- Closes the round opening over the shoulder screws of a kitchen robot arm, in plain view.
- Datum z = 0: the flat land round the opening, z outward.
- The opening has a 65.3 mm bore for 2 mm, then 64 mm down to a metal floor at z = −6.5.
- Two M1.6 threads stand in the floor, opposite each other at radius 28.5 mm.
- Seven screw heads on a 48 mm circle rise to z = −2.5.
- Steam, hot fat splashes and detergent; air up to 45 °C. Water must not enter at the rim or through the screw holes.
- It carries no load beyond wiping.
- It should leave no ledge that holds food, and come off for service.
- 1,000 a year.

A smooth visible dome with seals and screw seats suits moulding: one shot gives all the features, and 1,000 a year can carry a simple tool. ABS is strong enough because the cap bears no load; its resistance to hot fat is to be tested.

The dome is 68 mm across and rises from 1 mm at its edge to 5 mm in the middle, so water runs off. Its wall is 1.6 mm.

A 63 mm skirt enters the bore. The 1.15 mm gap squeezes a 1.5 mm O-ring by 23%. This seal works radially, so two small screws need not press the whole rim down.

Two 5.6 mm bosses stand on the metal floor and take the screw force directly. Each foot has a 0.8 mm deep groove for a 1 mm O-ring, which stops water that follows the screw. The M1.6 × 10 screws sink in 3.5 mm wells, whose floors lie 6.7 mm above the feet, and reach 3.3 mm into the metal floor, which is 4 mm thick and threaded right through. Their heads lie 0.4 mm under the dome. With M1.6 × 8 screws and wells 1.3 mm deeper they would lie 1.7 mm under it, and the wells would hold food. The narrow gaps round the heads and their hexagon sockets can still hold dirt and need brushing out, so the wish for no ledge that holds food isn't fully met.

Skirt, bosses and wells taper slightly so that they leave the mould.

The model, in FreeCAD:

```python
"""Large cap."""

import math
import FreeCAD as App
import Part
from FreeCAD import Vector

CLEAR = {1.6: 1.8, 2: 2.3, 2.5: 2.8, 3: 3.4, 4: 4.5, 5: 5.5}
COUNTERBORE = {1.6: 3.5, 2: 4.3, 2.5: 5, 3: 6, 4: 8}
PANEL_GROOVE = (1.25, 0.8)
CAP_FLAT = 1.5
CAP_WALL = 1.6
CAP_CROWN = 5
CAP_SKIRT = 2.5
CAP_LAP = 2
CAP_SCREWS, CAP_SCREW, CAP_SCREW_INSET = 2, (1.6, 10), 5.5
CAP_BOSS, CAP_BOSS_FLOOR = 5.6, 6.7  # across; from its foot to the screw's head
CAP_PLAY = 0.5

band_at, row_pitch, output_row = 12.5, 15, 4.5
web, pad_end, cap, cap_turn = 4, 44, 68, 157.5
fixed_row = output_row + row_pitch
pitch_face = band_at + fixed_row
UP = Vector(0, 0, 1)


def polar(r, angle, z=0.0):
    return Vector(r * math.cos(math.radians(angle)), r * math.sin(math.radians(angle)), z)


def angles(count, start=0.0):
    return [start + 360 * k / count for k in range(count)]


def turned(points, place=Vector()):
    corners = [Vector(r, 0, z) for r, z in points]
    profile = Part.Face(Part.makePolygon(corners + corners[:1]))
    return profile.revolve(Vector(), UP, 360).translated(place)


cap_seat = pitch_face - pad_end + CAP_FLAT
cap_skirt = cap / 2 - CAP_LAP - CAP_PLAY


def cap_dome(inset=0.0):
    """The cap's outer form or, inset by its wall, the room under it. The cap sits on z = 0."""
    r, skirt = cap / 2, cap_skirt
    sphere = (r * r + (CAP_CROWN - 1) ** 2) / (2 * (CAP_CROWN - 1))

    def crown(x):
        return Vector(x, 0, CAP_CROWN - sphere + math.sqrt((sphere - inset) ** 2 - x * x))

    edge = skirt - inset - 0.1 if inset else r - 0.05
    rim = [(skirt - inset + 0.05, -CAP_SKIRT)] if inset else [(r, 0), (skirt, 0), (skirt - 0.05, -CAP_SKIRT)]
    arc = Part.Arc(crown(0), crown(edge / 2), crown(edge)).toShape()
    sides = Part.makePolygon([crown(edge)] + [Vector(x, 0, z) for x, z in rim] + [Vector(0, 0, -CAP_SKIRT), crown(0)])
    return Part.Face(Part.Wire([arc] + sides.Edges)).revolve(Vector(), UP, 360)


cap_screw_places = [polar(cap / 2 - CAP_SCREW_INSET, -a) for a in angles(CAP_SCREWS, cap_turn)]


def cap_wells():
    """The seats that sink the screws' heads 0.4 mm under the dome."""
    hole, wide = CLEAR[CAP_SCREW[0]] / 2, COUNTERBORE[CAP_SCREW[0]] / 2
    floor = foot + CAP_BOSS_FLOOR
    well = [(0, foot), (hole, foot), (hole + 0.08, floor), (wide, floor), (wide + 0.1, CAP_CROWN), (0, CAP_CROWN)]
    return [turned(well, place) for place in cap_screw_places]


dome = cap_dome()
room = cap_dome(CAP_WALL).rotated(Vector(), UP, -cap_turn)  # its seam runs into a boss
foot, gland = cap_seat + web, CAP_SCREW[0] / 2 + PANEL_GROOVE[0]
boss = [(0, foot + PANEL_GROOVE[1]), (gland, foot + PANEL_GROOVE[1]), (gland + 0.05, foot), (CAP_BOSS / 2, foot), (CAP_BOSS / 2 + 0.15, CAP_CROWN), (0, CAP_CROWN)]
above = Part.makeCylinder(cap, 2 * CAP_CROWN).cut(dome)

shape = dome.cut(room)
shape = shape.multiFuse([turned(boss, place) for place in cap_screw_places]).removeSplitter()
shape = shape.cut(above)
for well in cap_wells():
    shape = shape.cut(well)

result = shape.removeSplitter()
Part.show(result)
```
